Behind each rear wheel arch of a toy coach, the lower body has a short bare field that wants a bright moulding. Both sides of the coach need one, 200,000 a year in all.

- The panel is flat painted steel, 0.3 mm thick, and its back is open while trim is fitted.
- Measured forwards from the panel's rear edge, the free field runs from 1 to 37 mm. Measured up from the lower edge, it runs from 0 to 16 mm.
- The moulding's centre is 18.5 mm from the rear edge and 6.5 mm above the lower edge.
- Children's fingers rub along it and pick at its ends.
- It is wiped with a damp cloth, indoors.
- One piece that fits left and right is preferred.

The same piece can serve both sides if it is symmetrical end to end and top to bottom, so I make it that way. It is a shallow channel, 34 mm long, 4.5 mm wide and 1.5 mm high, which leaves free panel at each end of the field.

The material is 0.25 mm DC01 steel, pressed and nickel-plated. A single groove, 0.5 mm deep, runs along the middle. It breaks up the reflection and stiffens the thin face. The upper edges are rounded to 0.8 mm and the corners to 1 mm, so fingers slide over them.

Four tabs hold it, two on each long edge, 11.5 mm either side of the middle. They pass through the panel and fold outwards behind it. Placed there, they keep both ends down without needing a tab on the rounded ends.

CAD program (CadQuery, mm):

```python
"""Short sill, as fitted. The origin is its centre, on the panel's outer face: x runs along the panel, y up it and z out of it."""

import cadquery as cq

TIN = 0.25
BODY_T = 0.3
TAB_W = 3
TAB_LEG = 2.2
LENGTH, WIDTH, TABS = 34, 4.5, (-11.5, 11.5)
STRIP_H, STRIP_CORNER, STRIP_EDGE, FLUTE_R, FLUTE_DEEP = 1.5, 1, 0.8, 0.7, 0.5


def folded_tabs(grip, t=TIN):
    """Tabs that pass through grip of other pieces and are folded flat behind them."""
    return (
        cq.Workplane("YZ", origin=(0, (WIDTH - t) / 2, 0))
        .moveTo(t / 2, t)
        .lineTo(t / 2, t / 2 - grip)
        .tangentArcPoint((t / 2, -t / 2))
        .lineTo(TAB_LEG, -grip)
        .lineTo(TAB_LEG, -grip - t)
        .lineTo(t, -grip - t)
        .tangentArcPoint((-1.5 * t, 1.5 * t))
        .lineTo(-t / 2, t)
        .close()
        .extrude(TAB_W / 2, both=True)
    )


def lid_form(length, width, corner, height, edge, inset):
    """A shallow cover with a rounded edge."""
    return (
        cq.Workplane("XY")
        .box(length - 2 * inset, width - 2 * inset, height - inset, centered=(True, True, False))
        .edges("|Z")
        .fillet(corner - inset)
        .faces(">Z")
        .edges()
        .fillet(edge - inset)
    )


def strip_form(inset=0):
    flute = (
        cq.Workplane("YZ", origin=(0, 0, STRIP_H + FLUTE_R - FLUTE_DEEP))
        .circle(FLUTE_R + inset)
        .extrude(LENGTH, both=True)
    )
    return lid_form(LENGTH, WIDTH, STRIP_CORNER, STRIP_H, STRIP_EDGE, inset).cut(flute)


part = strip_form().cut(strip_form(TIN))
tab = folded_tabs(BODY_T)
for x in TABS:
    placed = tab.translate((x, 0, 0))
    part = part.union(placed).union(placed.mirror("XZ"))

result = part
```
